- Guides a micrometer's spindle and holds its measuring nut; 3,000 a year.
- Datum: front face of the frame's boss; distances run rearward.
- Boss: 12 mm bore to 15.7, then a 14.2 mm recess to 17.
- Spindle at zero: 6.49 mm shank; M8 × 0.5 thread from 21 to 59; 9.2 mm cone at 61. It travels 25 mm back and should overrun 2 mm forward. At least 10 mm of nut stays engaged.
- Lock: M5 × 0.5 radial screw at 8.5, pressing a shoe 4.4 mm across and 1.15 mm high, which mustn't fall into the empty bore.
- Scale sleeve: 12 mm bore, 17.2 to 45.94, turns with 0.06 mm end play.
- Under it, a 14 mm wide bowed spring centred at 27.5, with feet on 10.4 mm diameter.
- Ring nuts, M11 × 0.5: one from 46 to 49.5; one from 50.5 to 58.5, whose last 2.5 mm is a 10 to 9.4 mm cone for taking up thread wear.
- Load: 15 N along the axis; 200 N on the shoe.

Guide and nut must share one axis, so they are bored in one chucking in a single piece of free-cutting steel, 59 mm long. The guide is 18 mm long and 6.5 mm in bore; the nut is 12.5 mm long. Between them the bore opens to 8.3 mm, which clears the spindle's thread.

The front seat is 12.03 mm, for a press fit up to a 13.6 mm flange. Pressing closes the bore slightly, so the guide is honed in the frame. The nut starts 30 mm behind the seat, out of reach of that squeeze.

Two crossed slits, 0.5 mm wide and 8.5 mm long, let the rear cone close the nut on a worn thread. They start behind the first ring nut, which sits on solid metal.

The lock's hole is drilled so that the rim left by the drill's point forms ledges under the shoe. A 10.4 mm groove, 14.5 mm long, takes the spring.

CAD program (OpenSCAD, mm):

```openscad
/*
Inner sleeve. Its front guides the spindle; its slit rear is the measuring nut, well clear of the pressed seat.

z = 0 is the sleeve's front end, 0.5 mm ahead of the boss's front face; z runs rearward.
Each ..._AT is a distance behind the spindle's measuring face at zero, which lies 32 mm ahead of the boss's front face.
*/

$fn = 96;
eps = 0.01;

PITCH = 0.5;
GUIDE_D = 6.5;
EDGE = 0.2;
LEAD_IN = 0.4;
PRESS = 0.03;
// grooves behind threads and ground seats
RELIEF_W = 1.5;
SEAT_RELIEF_W = 1;
RELIEF_DEPTH = 0.4;
BOSS_AT = 32;
BOSS_L = 17;
BOSS_END = BOSS_AT + BOSS_L;
BARREL_D = 12;
BARREL_AT = BOSS_AT - 0.5;
GUIDE_L = 18;
RECESS_AT = 50.5;
SCALE_PLAY = 0.05;
FLANGE_D = 13.6;
FLANGE_T = 1.5;
FLANGE_SUNK = 1.3;
FLANGE_AT = BOSS_END - FLANGE_SUNK;
// M8 x 0.5
SCREW_D = 8;
SCREW_CLEAR_D = 8.3;
NUT_AT = 78;
NUT_L = 12.5;
NUT_END = NUT_AT + NUT_L;
// M11 x 0.5 round the nut, for the sleeve nut and the adjusting nut
TAKEUP_D = 11;
TAKEUP_L = 8.5;
SLIT_W = 0.5;
SLIT_L = 8.5;
// the cone that closes the slit end on the spindle's thread
COLLET_D = 10;
COLLET_TIP_D = 9.4;
COLLET_L = 2.5;
LEAF_AT = 59.5;
GROOVE_D = 10.4;
GROOVE_L = 14.5;
SCALE_AT = FLANGE_AT + FLANGE_T;
LOCK_AT = BOSS_AT + BOSS_L / 2;
LOCK_D = 5;
LEDGE_Z = 2.7;
LOCK_THREAD_END = LEDGE_Z + 1.5 * PITCH;

seat = BARREL_D + PRESS;
tail = BARREL_D - SCALE_PLAY;
core = SCREW_D - PITCH;
flange = FLANGE_AT - BARREL_AT;
scale = SCALE_AT - BARREL_AT;
recess = RECESS_AT - BARREL_AT;
nut = NUT_AT - BARREL_AT;
end = NUT_END - BARREL_AT;

function drill_point(d) = d / 2 / tan(59);

// A half section from its (diameter, z) corners.
module half_section(outline) {
    polygon([for (p = outline) [p[0] / 2, p[1]]]);
}

// The groove at the end of a thread or of a ground seat, in half section.
module relief(d, z, width = RELIEF_W) {
    translate([d / 2 - RELIEF_DEPTH, z])
        square([RELIEF_DEPTH + 0.5, width]);
}

// A blind thread that runs down from z = 0.
module tapped_hole(d, pitch, depth, deeper) {
    core = d - pitch;
    drilled = depth + deeper;
    rotate_extrude()
        half_section([
            [0, 0], [d, 0], [d, -depth], [core, -depth],
            [core, -drilled], [0, -drilled - drill_point(core)]
        ]);
}

module sleeve_section() {
    half_section([
        [0, 0], [seat - 2 * EDGE, 0], [seat, LEAD_IN], [seat, flange],
        [FLANGE_D, flange], [FLANGE_D, scale], [tail, scale], [tail, nut],
        [TAKEUP_D, nut], [TAKEUP_D, nut + TAKEUP_L],
        [COLLET_D, nut + TAKEUP_L + PITCH], [COLLET_D, end - COLLET_L],
        [COLLET_TIP_D, end], [0, end]
    ]);
}

module bore_section() {
    half_section([
        [0, -eps], [GUIDE_D, -eps], [GUIDE_D, GUIDE_L],
        [core, GUIDE_L + drill_point(core - GUIDE_D)], [core, recess],
        [SCREW_CLEAR_D, recess], [SCREW_CLEAR_D, nut],
        [SCREW_D, nut], [SCREW_D, end + eps], [0, end + eps]
    ]);
}

module groove_section() {
    translate([GROOVE_D / 2, LEAF_AT - BARREL_AT - GROOVE_L / 2])
        square([BARREL_D - GROOVE_D / 2, GROOVE_L]);
}

module slit() {
    translate([-BARREL_D / 2, -SLIT_W / 2, end - SLIT_L])
        cube([BARREL_D, SLIT_W, SLIT_L + eps]);
}

difference() {
    rotate_extrude()
        difference() {
            sleeve_section();
            relief(seat, flange - SEAT_RELIEF_W, SEAT_RELIEF_W);
            relief(TAKEUP_D, nut);
            bore_section();
            groove_section();
        }

    // M5 x 0.5; the rim of the drill's point stays as ledges under the shoe
    translate([BARREL_D, 0, LOCK_AT - BARREL_AT])
        rotate([0, 90, 0])
            tapped_hole(LOCK_D, PITCH, BARREL_D - LOCK_THREAD_END, LOCK_THREAD_END - LEDGE_Z);

    for (a = [0, 90])
        rotate([0, 0, a])
            slit();
}
```
